Along each side of a 6,000 mm printing table a rail lies on a 35 mm wide steel beam, carries a travelling dryer and holds register stops; all sizes here run from the middle of the beam's top. The glass begins 64.5 mm inward with its surface 10 mm up, and at that level wheels with up to 300 N each run between 21.5 and 60.5 mm inward, while guide rollers 12 mm thick, whose rims are 18.5 mm inward and 17 to 29 mm up, need 1 mm of play and press sideways with up to 250 N. The stops sit on the centre line and are clamped anywhere along it by M8 slot nuts 15.4 mm wide and 8 mm thick, the dryer is set down from above by hand, the hall's temperature varies by 20 K, and 400 rails are needed a year.

Running surface, guide face and clamping slot all continue over the full length, so one extruded section in 6063-T6 provides them. At 2.4 km a year it repays its die.

The ledge reaches from 17.5 to 62.5 mm inward, level with the glass and 2 mm short of it. It is 4 mm thick with two ribs below. A 300 N wheel 29 mm from the head makes 8.7 N m; shared by 60 mm of length, that is about 54 MPa in the ledge, and 97 MPa if the head's 3 mm wall had to take it all.

The head is 35 mm wide and 32 mm high, with 3 mm walls. Its inner face is upright to 24 mm, where the rollers bear. Above that it slopes back by 4 mm to lead them in. The T-slot is 16 mm wide under an 8.4 mm mouth.

Seven screws are reached through the slot. Their 6 mm holes let the rail be set to gauge and grow: 2,880 × 0.0000115 × 20 = 0.7 mm against the steel.

CAD program (build123d, mm):

```python
"""Rail."""

from build123d import *

def row(count, pitch, middle=0):
    """Evenly spaced places about a middle."""
    return [middle + (k - (count - 1) / 2) * pitch for k in range(count)]


TABLE_L = 6000
GLASS_T = 10
BEAM = 35
RAIL_Y, RAIL_H, RAIL_WALL, LEDGE_W, LEDGE_T = 682.5, 32, 3, 45, 4
RAIL_LEAD_W, RAIL_LEAD_H = 4, 8  # leads the guide rollers in when the carriage is set down
SLOT_MOUTH, SLOT_W, SLOT_DEPTH = 8.4, 16, 12  # T-slot for M8 slot nuts
RAIL_SCREWS = row(7, 960)
RAIL_ACCESS_D = 8.3
RAIL_HOLE = 6  # sets the rail to gauge on its 4.2 screws, and lets it grow 0.7 toward the outer ones
WHEEL_Y = 645


def disc(d, z0, z1, places=((0, 0),), plane=Plane.XY, mode=Mode.ADD):
    with BuildSketch(plane.offset(z0)) as sketch:
        with Locations(*places):
            Circle(d / 2)
    extrude(sketch.sketch, z1 - z0, dir=plane.z_dir, mode=mode)


def holes(d, z0, z1, places=((0, 0),), plane=Plane.XY):
    disc(d, z0, z1, places, plane, Mode.SUBTRACT)


def rail_section():
    """Outline and void of the rail: a hollow head with a T-slot and a sloping inner edge, and a ribbed ledge level with the glass."""
    head, w, under, tip = BEAM / 2, RAIL_WALL, GLASS_T - LEDGE_T, BEAM / 2 + LEDGE_W
    rib, lip, floor = RAIL_Y - WHEEL_Y, RAIL_H - w, RAIL_H - SLOT_DEPTH
    slot = [(SLOT_MOUTH / 2, RAIL_H), (SLOT_MOUTH / 2, lip), (SLOT_W / 2, lip), (SLOT_W / 2, floor)]
    outline = [(-head, 0), (head, 0), (head, under), (rib - w / 2, under), (rib - w / 2, 0), (rib + w / 2, 0), (rib + w / 2, under),
               (tip - w, under), (tip - w, 0), (tip, 0), (tip, GLASS_T), (head, GLASS_T), (head, RAIL_H - RAIL_LEAD_H), (head - RAIL_LEAD_W, RAIL_H),
               *slot, *[(-y, z) for y, z in reversed(slot)], (-head, RAIL_H)]
    inner, outer = ([(head - w, w), (head - w, top), (SLOT_W / 2 + w, top), (SLOT_W / 2 + w, floor - w)] for top in (RAIL_H - RAIL_LEAD_H, lip))
    return outline, inner + [(-y, z) for y, z in reversed(outer)]


outline, void = rail_section()
with BuildPart() as rail:
    with BuildSketch(Plane.YZ):
        Polygon(*outline, align=None)
        Polygon(*void, align=None, mode=Mode.SUBTRACT)
    extrude(amount=TABLE_L / 2, both=True)
    holes(RAIL_ACCESS_D, GLASS_T, RAIL_H, [(x, 0) for x in RAIL_SCREWS])
    holes(RAIL_HOLE, 0, RAIL_WALL, [(x, 0) for x in RAIL_SCREWS])

result = rail.part
```
